Inside our analytical balance a polished stainless ring of 140 g hangs round the pan post, ready to check the span. If the bench is knocked sideways, the ring must be caught before it strikes the post. Please design the catcher.

Take the post's axis and the tops of two standoffs as datum. The standoffs are 30 mm to each side and 40 mm behind the axis, 5.5 mm across flats, with M3 threads. The ring is 52 mm outside and 12 mm inside; the post is 8 mm. Parked, the ring reaches from 6 mm below the datum to 2.8 mm above it. In use it sinks 2 mm and must then touch nothing but the post.

A spring strip that presses on the ring lies on your part, its underside 0.8 mm below the parked ring's top. It shares the standoffs' screws. A steel wall stands 35.5 mm to the right of the axis. We build 3,000 balances a year.

The ring has 2 mm of room round the post, so the guard must stop it sooner. A 54 mm bore leaves 1 mm all round. That gap also keeps the guard clear of the ring while it is being weighed.

The part is a flat plate, laser cut from 5052-H32 aluminium and tumbled. It needs no tool of its own. Aluminium is softer than the stainless ring, so a knock should mark the guard and not the reference weight.

The plate is 2 mm thick. That puts the spring strip 0.8 mm below the parked ring's top, as asked, and the whole thickness of the plate faces the ring's side.

In front the plate is a band 7 mm wide, with an outer radius of 34 mm, which leaves 1.5 mm to the steel wall. Behind, it runs out square to 44 mm and takes in both standoffs. Two 3.2 mm holes let the strip's M3 screws clamp plate and strip together.

The part in build123d (millimetres):

```python
"""Weight guard. In a sideways knock the weight meets this ring before it can reach the post."""

from build123d import *

SIDES = (-1, 1)
HUNG = (Align.CENTER, Align.CENTER, Align.MAX)
PAN_Y = 186
WEIGHT_D = 52
COLUMNS = [(s * 30, 226) for s in SIDES]
GUARD_T = 2
GUARD_GAP = 1


def holes(places, d, depth):
    """Holes that enter at each place, against its z."""
    with Locations(*places):
        Cylinder(d / 2, depth, align=HUNG, mode=Mode.SUBTRACT)


HOLDER_HOLES = [(x, y - PAN_Y) for x, y in COLUMNS]

x, y = HOLDER_HOLES[1]
with BuildPart() as part:
    with BuildSketch():
        Circle(x + 4)
        with Locations((0, y / 2 + 2)):
            Rectangle(2 * x + 8, y + 4)
        Circle(WEIGHT_D / 2 + GUARD_GAP, mode=Mode.SUBTRACT)
    extrude(amount=GUARD_T)
    holes([(*p, GUARD_T) for p in HOLDER_HOLES], 3.2, GUARD_T)

result = part.part
```
